Boxes set down near the ends of a painted steel vehicle deck slide and scratch it. Design a grip strip, to be fixed on the flat deck near each corner. The free area there is 250 mm along the vehicle and 60 mm across, and the strip must stay below the 5 mm high strips in the middle of the deck, so that long loads rest on those. Four strips may share a 300 kg load, about 740 N each, while the vehicle brakes at 1.5 m/s². The vehicle works indoors and needs 800 strips a year. Grit under a box needs somewhere to go, so that it doesn't lift the box off the strip.

The strip needs grip and wear resistance at low pressure, so I use EPDM rubber, 180 × 26 mm. Two grooves for the grit run along it, each 168 mm long, 2.5 wide and 0.8 deep. That leaves about 3750 mm² of top face, so 740 N presses with only 0.2 N/mm² and 2 mm of rubber is thick enough. It also stays 3 mm below the middle strips.

Braking at 1.5 m/s² asks for a friction coefficient of 1.5 / 9.81 = 0.15, which dry rubber exceeds easily.

The grooves decide the process. A steel-rule die cuts right through a sheet and cannot leave a blind groove, so the strip is compression moulded in a simple flat mould. The grooves stop short of the ends and leave 1.2 mm beneath them, which keeps the back whole for bonding. Corners have a 10 mm radius, so there is no sharp tip to peel.

CAD program (CadQuery, mm):

```python
"""Short strip."""

import cadquery as cq

SHORT_STRIP = (180, 26, 2)
SHORT_STRIP_R = 10
STRIP_GROOVE, STRIP_GROOVE_Y = (168, 2.5, 0.8), 4.5


def pair(centre, dx=0, dy=0):
    return [(centre[0] + s * dx, centre[1] + s * dy) for s in (-1, 1)]


def slab(size, r):
    return (
        cq.Workplane("XY")
        .box(*size, centered=(True, True, False))
        .edges("|Z")
        .fillet(r)
    )


grooves = (
    cq.Workplane("XY", origin=(0, 0, SHORT_STRIP[2]))
    .pushPoints(pair((0, 0), dy=STRIP_GROOVE_Y))
    .slot2D(*STRIP_GROOVE[:2])
    .extrude(-STRIP_GROOVE[2])
)

result = slab(SHORT_STRIP, SHORT_STRIP_R).cut(grooves)
```
